- Holds a paper card, 69 x 35 mm, on the front of a freezer drawer. The card is changed by hand from above.
- Datum: drawer's underside, mid-plane, front face.
- The front is 1 mm sheet of 304 stainless steel, flat up to 44.5 mm.
- A wire handle hangs round this part. Its bar reaches up to 5.25 mm. Its two ends point inward at 24.5 mm high, their tips 36.5 mm from the mid-plane; the 3.5 mm wire's axis is 2.2 mm off the front.
- This part must stop those tips when the handle shifts sideways, after no more than 0.5 mm.
- Depth: up to 3 mm off the front.
- Load: a light sideways push from a tip.
- Frost at -80 °C, thaw water, ethanol, 121 °C steam.
- Yearly need: 5,000.

Card and handle between them settle the outline. A plate 72 mm wide leaves each wire tip 0.5 mm of play, and the folded sides, 2 mm thick, stand in the tips' way. The height is 36 mm, from 7 to 43 mm above the drawer's underside, clear of the hanging bar.

Three 10 mm lips are folded over the plate with a 1 mm gap for the card, leaving a window of 52 x 26 mm. The top is open, and the side lips' upper corners have a 6 mm radius to lead the card in. At the lower corners the lips are mitred with a small gap, so they do not overlap.

The material is 304 stainless steel, 0.5 mm thick. The blank is laser cut, and a multi-slide folds each lip over a mandrel that draws out through the open top. It is then tumbled. Two spot welds, 30 mm apart, fix the plate to the drawer.

The part in CadQuery (millimetres):

```python
"""Label holder. A plate on z = 0 with three lips folded over it; the card goes in from +y.

z = 0 lies on the drawer's front, and y = 0 is 7 mm above the drawer's underside.
"""

import cadquery as cq

THIN = 0.5  # sheet thickness
DENT_D, DENT_DEPTH = 3, 0.05  # what a welding electrode leaves; the blanks are plain
HEM = 4 * THIN
HOLDER_W = 72
HOLDER_H = 36
LIP, LIP_R, MITRE_GAP = 10, 6, 0.3
LIP_START = HEM / 2 + MITRE_GAP  # a fold ends this far short of the next side
HOLDER_WELDS = [(x, 20) for x in (-15, 15)]


def hem(plane, top, leg):
    """Section of the fold on a thin wall that is smooth on x = 0; it turns toward +x."""
    start = top - HEM / 2
    return (
        cq.Workplane(plane)
        .moveTo(0, start)
        .threePointArc((HEM / 2, top), (HEM, start))
        .lineTo(HEM, start - leg)
        .lineTo(HEM - THIN, start - leg)
        .lineTo(HEM - THIN, start)
        .threePointArc((HEM / 2, top - THIN), (THIN, start))
        .close()
    )


edge = HOLDER_W / 2
x, y = edge - HEM / 2, HEM / 2  # where the folds begin

# Plate
plate = (
    cq.Workplane("XY", origin=(0, LIP_START, 0))
    .box(2 * x, HOLDER_H - LIP_START, THIN, centered=(True, False, False))
)
strip = (
    cq.Workplane("XY", origin=(0, y, 0))
    .box(2 * (edge - LIP_START), MITRE_GAP, THIN, centered=(True, False, False))
)

# Side lips, rounded to lead the card in
side_lips = (
    hem(cq.Plane.named("ZX", origin=(0, LIP_START, 0)), edge, LIP - HEM / 2)
    .extrude(HOLDER_H - LIP_START)
    .edges("|Z").edges("<X").edges(">Y")
    .fillet(LIP_R)
    .mirror("YZ", union=True)
)

# Bottom lip
bottom_lip = hem(
    cq.Plane(origin=(0, 0, 0), xDir=(0, 0, 1), normal=(1, 0, 0)), 0, LIP - HEM / 2
).extrude(edge - LIP_START, both=True)

# Mitres
mitres = (
    cq.Workplane("XY", origin=(0, 0, HEM))
    .polyline([
        (x - MITRE_GAP, y),
        (x, y + MITRE_GAP),
        (x - LIP, y + LIP + MITRE_GAP),
        (x - LIP - MITRE_GAP, y + LIP),
    ])
    .close()
    .extrude(-THIN)
    .mirror("YZ", union=True)
)

# The faces of the spot welds
dents = (
    cq.Workplane("XY", origin=(0, 0, THIN))
    .pushPoints(HOLDER_WELDS)
    .circle(DENT_D / 2)
    .extrude(-DENT_DEPTH)
)

result = plate.union(strip).union(side_lips).union(bottom_lip).cut(mitres).cut(dents)
```
